We need ballast at the tail of a driverless reach forklift, 150 a year. The more it weighs the better; 15 kg is the least.

Datum: front face of the rear cross-beam (y = 0, forward negative), machine centreline (x = 0), floor (z = 0). The beam is 25 mm thick and carries the ballast.

The free room runs from x = −115 to −273, y = −141 to 0, and z = 113 to 288. Sliding parts of the mast pass all these limits except the beam and the fixed leg at x = −115, so keep clear of them, and of a fixed sheet cover that reaches 3 mm forward of the beam with its underside at z = 267.

A threaded rod of the mast also hangs into this room, at x = −142, y = −140. Its nuts reach back to y = −130 from z = 254 up. Above them a sensor reaches back to y = −127 from z = 276 up, and its cable runs on to the rear, with its underside at z = 280. The rod ends at z = 245, and at 165 once the mast's chain has worn.

An upright 32 mm shaft stands in this room at x = −191, y = −70 when the mast is home. It leaves straight forward with the mast and comes back the same way. Indoor, dry; braking shocks only.

Only mass counts here, so I use S235 and fill the room with a block 150 mm wide, 120 mm deep and 150 mm high. It stands 2 mm above the parts below, 2 mm under the cover, 4 mm from the sliding side, 21 mm behind the mast and 10 mm behind the nuts on its rod. Ahead of the cover it could rise 10 mm more and still pass 5 mm under the sensor's cable. That would add 1.1 kg, but every block would need a step milled along its top rear edge to clear the cover, so I leave it plain.

The shaft enters from the front, so the block has an open slot 44 mm wide and 76 mm deep. That leaves 6 mm on either side of the shaft and 10 mm behind it. The slot runs the full height, so the whole outline is one flame cut through 150 mm plate. The rear face is cut 3 mm over and then milled square to the underside: a cut this deep can lean by 2 mm, which on the beam would drop the front edge by 2 × 120 / 150 = 1.6 mm, nearly all the room above the sliding parts. If the plate comes over 151 mm thick, its top is skimmed too, to clear the cover. What remains weighs about 17 kg.

Two M12 threads, 28 mm deep, in the rear face take screws through the beam. They sit at x = −143 and −231, either side of the slot, where the steel is solid.

CAD program (CadQuery, mm):

```python
"""Left tail weight."""

import cadquery as cq

HEAVY = 25  # frame plate
BACK_Y = (1582, 1582 + HEAVY)  # rear beam
TAIL_WEIGHT = (119, 249), (-120, 0), (52, 265)  # x, y from the rear beam, z
TAIL_WEIGHT_HOLES = [(143, 170), (231, 170)]
MODULE = 2.5  # rack and steering gears
RACK_X = -141  # pitch line
REACH_TEETH = 40
REACH_AXIS = (RACK_X - MODULE * REACH_TEETH / 2, 229)  # on the mast
REACH_FOOT_Z = (88, 88 + HEAVY)
MAST_Y = 1283
OUTER_X = 283
PITCH = {3: 0.5, 4: 0.7, 5: 0.8, 6: 1, 8: 1.25, 10: 1.5, 12: 1.75, 16: 2}


def block(x, y, z):
    return cq.Workplane("XY", origin=(x[0], y[0], z[0])).box(
        x[1] - x[0], y[1] - y[0], z[1] - z[0], centered=False
    )


def tap(body, places, size, depth):
    """Blind tapped holes in the back face; the tap drill goes two pitches deeper."""
    back = cq.Workplane("XZ").pushPoints(places)
    thread = back.circle(size / 2).extrude(depth)
    drill = (
        cq.Workplane("XZ")
        .pushPoints(places)
        .circle((size - PITCH[size]) / 2)
        .extrude(depth + 2 * PITCH[size])
    )
    return body.cut(thread).cut(drill)


def tail_weight():
    """The left weight has a slot for the shaft, and is drawn on +x and mirrored below."""
    x, y, z = TAIL_WEIGHT
    lump = block((x[0], OUTER_X - 14), y, (REACH_FOOT_Z[1] + 2, z[1]))
    slot = block(
        (-REACH_AXIS[0] - 22, -REACH_AXIS[0] + 22),
        (2 * y[0], MAST_Y + REACH_AXIS[1] - BACK_Y[0] + 26),
        z,
    ).edges("|Z").fillet(20)
    return tap(lump.cut(slot), TAIL_WEIGHT_HOLES, 12, 28)


result = tail_weight().mirror("YZ")
```
